Please cover the place where cables enter the back of a robot's forearm. They come from the side as a 12 mm bundle, about 35 mm behind the gear case, turn forward, and go into a hollow hub on the forearm's axis. The hub twists 300° each way, so the bundle needs to sway about 15 mm to each side where it enters.

Datum: the gear case's rear face and the forearm axis. The face is machined flat, 218 mm across, with four M6 threads, 14 mm deep, on a 196 mm circle at 45°. The hub is flush with it, and a plastic liner stands out 1 mm. The cables enter midway between two threads.

The cap is at the elbow, where it gets knocked by timber. It comes off for cable work. Yearly need: 600.

The cap is a shallow dome with a side opening, tough enough for knocks. A sand casting in A356 gives that shape with 4 mm walls and little machining: the rim is faced and four holes are drilled.

It is 216 mm across, to fill the machined face, and 72 mm high. That leaves 68 mm inside for the bundle to turn from sideways to forward. The wall leans in 3 mm over its height so the pattern draws.

The threads lie on 196 mm, inside the cap's wall. Four flutes therefore run down the outside to seats 10 mm above the face. The wall bulges inward round them and stays closed, and a key reaches the screws straight from behind.

The cable notch is 44 mm wide and 56 mm high with rounded upper corners: a 12 mm bundle with 15 mm of sway each side needs 42 mm. At full sway the bundle passes less than 2 mm from the notch's edges, and sharp ones could chafe the cables, so they are rounded to 1.5 mm, inside and outside. At 56 mm high, the notch leaves the rounding room on the straight wall, below the curve of the dome.

The model, in CadQuery:

```python
"""Rear cap."""

import math
import cadquery as cq

STOCK = 3  # machining stock on castings
CLEARANCE = {3: 3.4, 4: 4.5, 5: 5.5, 6: 6.6, 8: 9, 10: 11, 12: 13.5, 16: 17.5, 20: 22, 24: 26}
CAP_R = 108
CAP_HEIGHT = 72
CAP_WALL = 4
CAP_NOTCH = 44
NOTCH_ROUND = 1.5  # on the notch's edges, which the cables sway past


def outline(points, y=0):
    """An upright wire through corners (x, z) or (x, z, radius), from a sharp first corner."""
    wire = cq.Workplane("XZ", origin=(0, y, 0)).moveTo(*points[0][:2])
    for before, here, after in zip(points, points[1:], points[2:] + points[:1]):
        if len(here) == 2:
            wire = wire.lineTo(*here)
            continue
        corner, r = cq.Vector(*here[:2]), here[2]
        u = (cq.Vector(*before[:2]) - corner).normalized()
        v = (cq.Vector(*after[:2]) - corner).normalized()
        half = u.getAngle(v) / 2
        start = corner + u * (r / math.tan(half))
        middle = corner + (u + v).normalized() * (r / math.sin(half) - r)
        end = corner + v * (r / math.tan(half))
        wire = wire.lineTo(start.x, start.y).threePointArc(middle, end)
    return wire.close()


def turned(profile):
    """Revolves corners (r, z) or (r, z, radius) about z."""
    return outline(profile).revolve(360, (0, 0, 0), (0, 1, 0))


CAP_SEAT = 10
SCREW_CIRCLE = 196
SCREW_ANGLES = (45, 135, 225, 315)

skin = turned([(0, -STOCK), (CAP_R, -STOCK), (CAP_R - 3, CAP_HEIGHT - 2, 12), (70, CAP_HEIGHT, 200), (0, CAP_HEIGHT)])

# flutes for the screws
flute = (
    cq.Workplane("XY", origin=(115, 0, CAP_SEAT))
    .slot2D(50, 16)
    .workplane(offset=CAP_HEIGHT + 5 - CAP_SEAT)
    .slot2D(56, 22)
    .loft(ruled=True)
)
for angle in SCREW_ANGLES:
    skin = skin.cut(flute.rotate((0, 0, 0), (0, 0, 1), angle))

# the hollow, which leaves a boss round each screw
hollow = turned([
    (0, -10),
    (CAP_R - CAP_WALL, -10),
    (CAP_R - CAP_WALL - 3, CAP_HEIGHT - CAP_WALL - 2, 8),
    (70, CAP_HEIGHT - CAP_WALL, 200),
    (0, CAP_HEIGHT - CAP_WALL),
])
boss = turned([(0, -12), (11, -12), (15, CAP_HEIGHT), (0, CAP_HEIGHT)]).translate((SCREW_CIRCLE / 2, 0, 0))
for angle in SCREW_ANGLES:
    hollow = hollow.cut(boss.rotate((0, 0, 0), (0, 0, 1), angle))

notch = outline(
    [(-CAP_NOTCH / 2 - 2, -10), (CAP_NOTCH / 2 + 2, -10), (CAP_NOTCH / 2, 56, 16), (-CAP_NOTCH / 2, 56, 16)],
    y=CAP_R + 5,
).extrude(30)

casting = (
    skin.cut(hollow)
    .cut(notch)
    .edges("not |Y")
    .filter(lambda e: e.BoundingBox().ymin > CAP_R - 15)  # the notch's edges, inside and outside
    .fillet(NOTCH_ROUND)
)

# the rim is faced to z = 0, then drilled for the screws
facing = cq.Workplane("XY").rect(3 * CAP_R, 3 * CAP_R).extrude(-20)
screws = (
    cq.Workplane("XY")
    .polarArray(SCREW_CIRCLE / 2, 45, 360, 4)
    .circle(CLEARANCE[6] / 2)
    .extrude(CAP_SEAT + 1)
)

result = casting.cut(facing).cut(screws)
```
